Two of these hold a roof anchor's cross tube on standing trusses, so 6,000 are needed a year. The leg drops over a timber chord 38.1 wide and 88.9 mm high, and a 9.5 mm locking pin, with 56 mm between its shoulder and its balls, then passes crosswise below the chord. In a fall the pin drags down on the leg with up to 28 kN; it may distort but not let go. The 38.1 mm square tube sits on top, across the chord, and is welded on with 4.8 mm fillets, but not across the leg's front, where the nail's collar passes; the frame is then powder coated. In front of the tube a 4.1 mm nail with a collar about 9 mm across goes down into the timber, at least 12.3 mm from the chord's side. On one of the two, a tab on the tube's front ends 3 mm to the right of the chord's middle. Rain and site knocks are normal.

An inverted U does this in one piece of 50.8 x 3.2 mm S235 flat bar, bent without a die of its own. It is 42.9 mm wide inside, 4.8 mm over the timber, and the tips flare 25 degrees to a 51 mm mouth that finds the chord.

The pin holes are 9.8 mm, 102 mm below the top, which leaves 5 mm under the chord. Outside, the leg is 49.3 mm wide, so the pin's balls clear it by 6.7 mm. Tearing out both holes takes 2 x 2 x 12.5 x 3.2 x 216 = 34.6 kN. The holes lie 2 mm from the flare's bend, so they are drilled after bending.

The strip is 12.7 mm wider than the tube. With the backs flush, that makes a ledge in front for the nail. Its 4.5 mm hole is midway across the ledge and 3 mm left of the middle, so the collar passes the tab and the nail keeps 13.6 mm from the chord's side at worst.

The part in CadQuery (millimetres):

```python
"""Saddle leg."""

from math import cos, radians, sin, tan
import cadquery as cq

STRIP_W = 50.8
STRIP_T = 3.2  # the legs
BEND_R = 3.2
FLARE_L = 9.5
FLARE_ANGLE = 25
CHORD_W = 42.9  # takes a dressed 2x4, 38.1 x 88.9
SADDLE_FLARE_AT = 110  # below the top
SADDLE_PIN_AT = 102
PIN_HOLE = 9.8
NAIL_HOLE = 4.5  # takes a 16d duplex nail against skidding; driven level with the bar's top, it has 44 in the wood
NAIL_X = 3  # to the left, just enough for the nail's collar to pass the tab
NAIL_Y = -19  # in front of the bar


def step(point, length, angle):
    return point[0] + length * cos(radians(angle)), point[1] + length * sin(radians(angle))


CHEEK_X = (CHORD_W + STRIP_T) / 2
TOP_Z = -STRIP_T / 2


def saddle_side(offset):
    """Top corner, flare bend and end of one cheek, offset outward from the strip's middle."""
    end = step((CHEEK_X, -SADDLE_FLARE_AT), FLARE_L, FLARE_ANGLE - 90)
    return [
        (CHEEK_X + offset, TOP_Z + offset),
        (CHEEK_X + offset, -SADDLE_FLARE_AT + offset * tan(radians(FLARE_ANGLE / 2))),
        step(end, offset, FLARE_ANGLE),
    ]


outer = saddle_side(STRIP_T / 2)
inner = saddle_side(-STRIP_T / 2)
half = outer + inner[::-1]
profile = half + [(-x, z) for x, z in reversed(half)]

leg = cq.Workplane("XZ").polyline(profile).close().extrude(STRIP_W / 2, both=True)

# the bends: BEND_R inside, a strip's thickness more outside
for (x, z), radius in [
    (outer[0], BEND_R + STRIP_T),
    (inner[0], BEND_R),
    (outer[1], BEND_R),
    (inner[1], BEND_R + STRIP_T),
]:
    for side in (-1, 1):
        leg = leg.edges(cq.selectors.NearestToPointSelector((side * x, 0, z))).fillet(radius)

pin_hole = (
    cq.Workplane("YZ")
    .center(0, -SADDLE_PIN_AT)
    .circle(PIN_HOLE / 2)
    .extrude(CHORD_W, both=True)
)
nail_hole = cq.Workplane("XY").center(-NAIL_X, NAIL_Y).circle(NAIL_HOLE / 2).extrude(-STRIP_T)

result = leg.cut(pin_hole).cut(nail_hole)
```
